- Carries the contact spring of a vacuum breaker pole, and passes its force up into an insulating rod.
- Datum: the insulating rod's lower face; sizes in mm downward, breaker open.
- Above: a brass insert, M12, threaded 23 deep.
- Spring: 21 inside, 65 long as fitted, between two washers 3 thick with 13 mm holes. The upper washer starts at 19.5.
- Below the spring a steel block with a 12.1 mm bore, from 90.5 to 118.5, slides on the guide rod. It pushes the spring up, and moves 2 mm further than the contacts.
- An M12 lock nut, 14.4 high, holds the block against the spring and sets this 2 mm.
- A thin bellows higher up must not be twisted when the nut is turned. The nut is reached from below.
- Under the rod: a steel bar of the drive, 8 thick, runs across below the rod's axis, with its top at 149.5. It is fitted after the nut.
- At one pole in three a round steel rod of the interlock, 10 thick, also runs across, with its axis 7 to one side of the guide rod's and its top at 137. It too is fitted after the nut.
- 1,560 N open, 2,000 N closed; 10,000 operations.
- Inside a closed box. 4,500 a year.

This is a long bolt with a shoulder: the spring sits captive between the shoulder and the nut, and the block slides on the shank. I turn it from C45 and plate it with zinc.

The shank is 12 mm, which leaves 0.1 mm of play in the block. Open, it carries the spring's 1,560 N in tension, 1,560/84 mm² = 19 MPa at the thread. The collar above is 18 mm across and gives the washer 122 mm² to bear on, so 16 MPa at 2,000 N. Its other end seats against the insulating rod, so the push doesn't go through the M12 thread there.

The lower thread is 22 mm long and leaves 5 mm above the nut for setting.

A lock nut drags the rod round with it, and that would twist the bellows. A 6 mm hexagon socket in the lower end lets a key hold the rod while a spanner turns the nut. The rod ends at 135.5, 14 mm above the bar, and a standard key's short leg is about 38 mm long, so that key goes in only until the bar is fitted. A longer end with an outside hexagon has no room: at one pole in three the interlock's rod passes 1.5 mm below.

For a later reset I add a flat key to the service tools: a hardened steel bar 6 mm high, 7 wide and 100 long, with a 6 mm hexagon standing 6 mm up from its rounded end, all in one piece. At 12 mm high it passes over the bar with 2 mm to spare, and then lifts 6 mm into the socket, which is 7 deep. The interlock's rod is in its way too: its side comes within 2 mm of the guide rod's axis, and the key's end needs 3.5. I ask that rod's designer to neck it to 5 mm across, over 30 mm of its length, where it passes. That leaves 4.5 mm, so the key clears it by 1 mm when it is led in from the other side. Bar and interlock rod then stay in place for a reset, which is done with the breaker open and the drive's closing spring let off. As long as the interlock's rod isn't necked, the key can't enter at that pole, and the rod must come off for a reset there.

The collar also has two flats, 16 mm across, for a spanner from the side while the rod is screwed into its insert. In the box, brackets cover them.

The model, in CadQuery:

```python
"""Guide rod. A hexagon key in its lower end holds it as the lock nut is turned, so that no torque reaches the bellows. Once the bar below is fitted, only the flat service key goes in.

z runs upward, and the insulating rod's lower face lies at z = 215 (ROD_LOW).
"""

from math import cos, radians, sqrt
import cadquery as cq

GAP = 9
WIPE = 2
ROD_LOW = 215
PIVOT_Z = 112
TRUNNION_Z = PIVOT_Z - (GAP + WIPE) / 2
CONTACT_SPRING, CONTACT_SPRING_Z = (35, 7, 65), TRUNNION_Z + 21  # outside, wire, fitted
SPRING_SEAT = (37, 13, 3)  # washer ISO 7093 M12
GUIDE_ROD_LOW = TRUNNION_Z - 27
GUIDE_ROD_TOP = ROD_LOW + 20
GUIDE_ROD_SHOULDER = CONTACT_SPRING_Z + CONTACT_SPRING[2] + SPRING_SEAT[2]
GUIDE_ROD_FLATS = (16, GUIDE_ROD_SHOULDER + 4.5, ROD_LOW - 4)  # across, from, to
KEY_SOCKET, KEY_PILOT, KEY_LEAD_D = (6, 7), (6.2, 9), 7.4  # across and deep; the lead-in is the lathe's centre too


def turned(points):
    """Revolves the (r, z) outline about z."""
    return cq.Workplane("XZ").polyline(points).close().revolve(360, (0, 0), (0, 1))


def mill_flats(across, z0, z1):
    """The cutter for two flats."""
    return (
        cq.Workplane("XY", origin=(0, 0, z0))
        .pushPoints([(-across, 0), (across, 0)])
        .rect(across, 4 * across)
        .extrude(z1 - z0)
    )


rod = turned([
    (0, GUIDE_ROD_LOW),
    (5, GUIDE_ROD_LOW),
    (6, GUIDE_ROD_LOW + 1),
    (6, GUIDE_ROD_SHOULDER),
    (9, GUIDE_ROD_SHOULDER),
    (9, ROD_LOW),
    (4.7, ROD_LOW),
    (4.7, ROD_LOW + 3),
    (6, ROD_LOW + 3),
    (6, GUIDE_ROD_TOP - 1),
    (5, GUIDE_ROD_TOP),
    (0, GUIDE_ROD_TOP),
])
rod = rod.cut(mill_flats(*GUIDE_ROD_FLATS))

low_end = cq.Workplane("XY", origin=(0, 0, GUIDE_ROD_LOW))
pilot = low_end.circle(KEY_PILOT[0] / 2).extrude(KEY_PILOT[1])
lead_in = turned([
    (0, GUIDE_ROD_LOW),
    (KEY_LEAD_D / 2, GUIDE_ROD_LOW),
    (0, GUIDE_ROD_LOW + KEY_LEAD_D * cos(radians(30))),
])
socket = low_end.polygon(6, 2 * KEY_SOCKET[0] / sqrt(3)).extrude(KEY_SOCKET[1])

result = rod.cut(pilot).cut(lead_in).cut(socket)
```
